- Sits between the two star-shaped plates of a double-row roller wheel, sets their distance and fixes their angle.
- Datum: wheel axis.
- Star plates: 2 mm thick, middles 13 mm apart, bore 14 mm. Each has a 3.2 mm locating hole at radius 11. These two holes must lie opposite each other, so that the rollers are staggered.
- A hub spigot of 13.96 mm passes through everything. Three M3 screws on a 22 mm circle, 120° apart and starting 90° from a locating hole, clamp the stack.
- Rollers begin at radius 17.5.
- Torque up to 1.6 N m; 92 N of wheel load.
- 600 a year, used indoors.

The plates' pitch less one thickness gives the length: 13 − 2 = 11 mm. A 28 mm disc keeps 3.5 mm from the rollers and gives the plates a broad face, so the torque passes by clamping.

It is turned from 6061 bar, with the bore reamed to 14 mm for the spigot, then drilled in a jig. Six 3.4 mm holes lie on the 22 mm circle, of which the screws use three.

Two holes, opposite each other on the same circle, are drilled undersize and reamed to 2.98 mm, and take 3 mm dowels in a press fit. A drill alone could cut them too wide to hold. One dowel stands out of each face, so a plate can be screwed on at only one angle and the stagger can't be assembled wrongly. The dowel holes fall midway between screw holes, with 2.5 mm of metal on each side.

The model, in CadQuery:

```python
"""Wheel spacer. Between the two rows. A dowel stands out of each face, opposite the other, so that the rows go on only with their rollers staggered"""

import cadquery as cq

CLEAR = {2.5: 2.7, 3: 3.4, 4: 4.5}  # clearance holes
ROW_PITCH = 13
STAR_T = 2
STAR_BORE = 14
STAR_PCD = 22
STAR_HOLES = 6
HUB_FLANGE_D = 28
HUB_EDGE = 0.4
SPACER_L = ROW_PITCH - STAR_T
DOWEL_SEAT_D = 2.98

spacer = (
    cq.Workplane("XY")
    .circle(HUB_FLANGE_D / 2)
    .extrude(SPACER_L)
    .edges("%CIRCLE")
    .chamfer(HUB_EDGE)
    .faces(">Z")
    .workplane()
    .hole(STAR_BORE)
    .faces(">Z")
    .workplane()
    .polarArray(STAR_PCD / 2, 0, 360, STAR_HOLES)
    .hole(CLEAR[3])
    .faces(">Z")
    .workplane()
    .pushPoints([(0, -STAR_PCD / 2), (0, STAR_PCD / 2)])
    .hole(DOWEL_SEAT_D)
)

result = spacer
```
